- Removable 20 L spray tank for a drone, with about 1 L to spare, its upper levels readable, carried full by one hand (200 N).
- Datum: the tank's middle, level with the tops of two beams; x forward, y left, z up, in mm.
- Rests on rubber pads at z 4: |x| up to 70, |y| 144 to 184.
- Between the beams, guides leave |x| 95 and |y| 135, corners 30.
- Above them: x −120 to 99, |y| up to 230; cover ears cut the front corners from (99, 175) to (84, 207), up to z 12.
- Nothing below z −290.
- Filler ring, 108 across with a 97 spigot: seat at (0, −142, 144), leaning outward by 22°. Outlet ring, 40 with a 27.8 spigot: bottom, at y −30.
- A 6 mm pin from the front, at z −83, reaches x 89.5 and must hold the tank down.
- Pesticide, fertiliser. 300 a year.

HDPE stands the chemicals, and its milky wall shows the level. For 300 a year I have it rotationally moulded: the tool is cheap and a hollow handle comes with the body. The wall is 3 mm. That process makes poor threads, so both openings are plain holes into which turned rings are spin-welded.

The lower part, 188 × 268 mm, drops between the guides with 1 mm of play. Above the beams the tank widens to 192 × 414 mm, and those shoulders carry it. Its 45 mm corners pass the cover's ears. The bottom narrows to a sump at z −255, where the outlet sits. In all it holds about 21 L.

A pocket 7 mm deep takes the pin. Its sill lies 1 mm under the pin, so the tank can hardly lift.

The handle runs across the top, 30 × 24 mm in section, with 27 mm for the fingers. Eight shallow grooves in the rear wall mark each litre from 13 to 20.

CAD program (FreeCAD, mm):

```python
"""Tank. x and y start at its middle, but z starts at the ground: the tops of the beams, the brief's z 0, lie at z 603 here."""

import math
import FreeCAD as App
import Part
from FreeCAD import Vector

ARM_Z = 578
BEAM_H = 50
FRAME_TOP = ARM_Z + BEAM_H / 2
TANK_WALL = 3
TANK_PAD = (140, 40, 4)
TANK_SEAT = FRAME_TOP + TANK_PAD[2]
TANK_UPPER = [(TANK_SEAT, 192, 414, 45), (690, 192, 414, 45), (751, 163, 359, 34)]  # z, length, width, corner
TANK_TOP, TANK_EDGES = 741, (12, 30, 20)  # radii at the seat, the shoulder and the top
TANK_LOWER = [(348, 136, 212, 25), (370, 188, 268, 30), (640, 188, 268, 30)]  # 21.1 L to the neck's lip: 5 % of room over the 20 L charge
HANDLE_PATH, HANDLE_SECTION = [(-49, 722), (-20, 780), (142, 780), (168, 714)], (30, 24)
CAP_AT, CAP_TILT = (-153, 774), 22
NECK_D = 108
NECK_FOOT = -29
NECK_SPIGOT = 97
OUTLET_Y = -30
OUTLET_H = 14
OUTLET_SPIGOT = 27.8
LITRE_Y, LITRE_Z, TICK = 76, (624, 637.5, 651, 664.5, 678, 691.5, 705.5, 720.5), (24, 2, 0.6)  # a tick for each litre from 13 to 20 on the rear wall
HANDLE_BLEND, COLLAR_BLEND = 6, 2
TANK_LATCH_Z, TANK_POCKET = 520, (30, 20, 7)  # a sprung pin holds the tank down by a pocket in its front wall
YZ = App.Rotation(Vector(1, 1, 1), 120)  # x along y, normal along x


def rounded(length, width, radius, frame):
    """A rectangle with round corners, centred on the frame."""
    x, y = length / 2, width / 2
    a, b = x - radius, y - radius
    up = Vector(0, 0, 1)
    wire = Part.Wire([
        Part.makeLine(Vector(-a, -y, 0), Vector(a, -y, 0)),
        Part.makeCircle(radius, Vector(a, -b, 0), up, 270, 360),
        Part.makeLine(Vector(x, -b, 0), Vector(x, b, 0)),
        Part.makeCircle(radius, Vector(a, b, 0), up, 0, 90),
        Part.makeLine(Vector(a, y, 0), Vector(-a, y, 0)),
        Part.makeCircle(radius, Vector(-a, b, 0), up, 90, 180),
        Part.makeLine(Vector(-x, b, 0), Vector(-x, -b, 0)),
        Part.makeCircle(radius, Vector(-a, -b, 0), up, 180, 270),
    ])
    wire.Placement = frame
    return wire


def fillet_polyline(points, radius):
    """Edges through points (y, z), with each inner corner rounded."""
    points = [Vector(0, y, z) for y, z in points]
    edges, start = [], points[0]
    for before, corner, after in zip(points, points[1:], points[2:]):
        back = (before - corner).normalize()
        ahead = (after - corner).normalize()
        half = back.getAngle(ahead) / 2
        first = corner + back * (radius / math.tan(half))
        last = corner + ahead * (radius / math.tan(half))
        middle = corner + (back + ahead).normalize() * (radius / math.sin(half) - radius)
        edges.append(Part.makeLine(start, first))
        edges.append(Part.Arc(first, middle, last).toShape())
        start = last
    edges.append(Part.makeLine(start, points[-1]))
    return edges


CAP_FRAME = App.Placement(Vector(0, *CAP_AT), App.Rotation(Vector(1, 0, 0), CAP_TILT))  # on top of the cap
OUTLET_Z = TANK_LOWER[0][0] - OUTLET_H
PLUNGER_PIN = 6


def level_edges(body, z):
    return [e for e in body.Edges if all(abs(p.z - z) < 0.01 for p in e.discretize(5))]


def new_edges(body, *parts):
    """The edges where the parts of a fused body meet."""
    old = Part.makeCompound([e for part in parts for e in part.Edges])
    found = []
    for e in body.Edges:
        middle = e.valueAt((e.FirstParameter + e.LastParameter) / 2)
        if Part.Vertex(middle).distToShape(old)[0] > 0.001:
            found.append(e)
    return found


def upward(face):
    u0, u1, v0, v1 = face.ParameterRange
    return face.normalAt((u0 + u1) / 2, (v0 + v1) / 2).z


def tank_loft(rows, rises, shrinks):
    wires = []
    for (z, length, width, r), rise, s in zip(rows, rises, shrinks):
        frame = App.Placement(Vector(0, 0, z + rise), App.Rotation())
        wires.append(rounded(length - 2 * s, width - 2 * s, r - s, frame))
    return Part.makeLoft(wires, True, True)


def tank_upper(wall):
    """The part that sits on the beams; its top falls away under the cap."""
    low = CAP_FRAME.multVec(Vector(0, -90, NECK_FOOT - 6 - wall))
    y, z = low.y, low.z
    top, rises = TANK_TOP - wall, (wall, -0.2 * wall, 0)
    body = tank_loft(TANK_UPPER, rises, (wall, wall, 1.07 * wall))
    bend = y + (top - z) / math.tan(math.radians(CAP_TILT))
    edges = fillet_polyline([(y, z), (bend, top), (250, top)], 60 - wall)
    edges += Part.makePolygon([Vector(0, 250, top), Vector(0, 250, 500), Vector(0, y, 500), Vector(0, y, z)]).Edges
    profile = Part.Face(Part.Wire(edges))
    body = body.common(profile.translated(Vector(-120, 0, 0)).extrude(Vector(240, 0, 0)))
    roof = [e for f in body.Faces if upward(f) > 0.9 for e in f.Edges]
    body = body.makeFillet(TANK_EDGES[2] - wall, [e for e in roof if sum(e.isSame(other) for other in roof) == 1])
    for row, rise, radius in zip(TANK_UPPER[:2], rises, TANK_EDGES):
        body = body.makeFillet(radius - wall, level_edges(body, row[0] + rise))
    return body


def tank_lower(wall):
    """The part that hangs between the rails, with its sump."""
    rises = (wall, 0.3 * wall, 0)
    body = tank_loft(TANK_LOWER, rises, (0.45 * wall, wall, wall))
    for row, rise in zip(TANK_LOWER[:2], rises):
        body = body.makeFillet(20 - wall, level_edges(body, row[0] + rise))
    (width, high, deep), face = TANK_POCKET, TANK_LOWER[1][1] / 2
    middle = TANK_LATCH_Z - PLUNGER_PIN / 2 - 1 + high / 2  # its sill lies just under the pin
    wires = []
    for x, grow in ((face - deep - wall, wall - 0.25), (face + 1, wall)):
        wires.append(rounded(width + 2 * grow, high + 2 * grow, 5 + grow, App.Placement(Vector(x, 0, middle), YZ)))
    pocket = Part.makeLoft(wires, True, True)
    floor = min(pocket.Faces, key=lambda f: f.CenterOfMass.x)
    pocket = pocket.makeFillet(1 + wall, floor.Edges)
    return body.cut(pocket)


def tank_body(wall):
    """The tank's outside or, with wall, the room for the liquid."""
    body = tank_upper(wall)
    grip = Part.Wire(fillet_polyline(HANDLE_PATH, 22))
    start, after = [Vector(0, y, z) for y, z in HANDLE_PATH[:2]]
    frame = App.Placement(start, App.Rotation(Vector(0, 0, 1), after - start))
    section = rounded(HANDLE_SECTION[0] - 2 * wall, HANDLE_SECTION[1] - 2 * wall, 10 - wall, frame)
    handle = grip.makePipeShell([section], True, False)
    collar = Part.makeCylinder(NECK_D / 2 - wall, 50, Vector(0, 0, NECK_FOOT - wall - 50))
    collar.Placement = CAP_FRAME.multiply(collar.Placement)
    for feature, blend in ((tank_lower(wall), 0), (handle, HANDLE_BLEND), (collar, COLLAR_BLEND)):
        fused = body.fuse(feature)
        if blend + wall:
            fused = fused.makeFillet(blend + wall, new_edges(fused, body, feature))
        body = fused
    if not wall:
        ticks = []
        for z in LITRE_Z:
            line = Part.makeLine(Vector(-TANK_UPPER[0][1], LITRE_Y, z), Vector(0, LITRE_Y, z))
            x = min(v.X for v in body.common(line).Vertexes)
            ticks.append(Part.makeBox(2 * TICK[2], TICK[0], TICK[1], Vector(x - TICK[2], LITRE_Y - TICK[0] / 2, z - TICK[1] / 2)))
        body = body.cut(ticks)
    return body


def make_tank():
    tank = tank_body(0).cut(tank_body(TANK_WALL))
    outlet = Part.makeCylinder((OUTLET_SPIGOT + 0.2) / 2, 6, Vector(0, OUTLET_Y, OUTLET_Z + OUTLET_H))
    neck = Part.makeCylinder((NECK_SPIGOT + 0.2) / 2, 6, Vector(0, 0, NECK_FOOT + 1 - 6))
    neck.Placement = CAP_FRAME.multiply(neck.Placement)
    return tank.cut([outlet, neck])


result = make_tank()
Part.show(result)
```
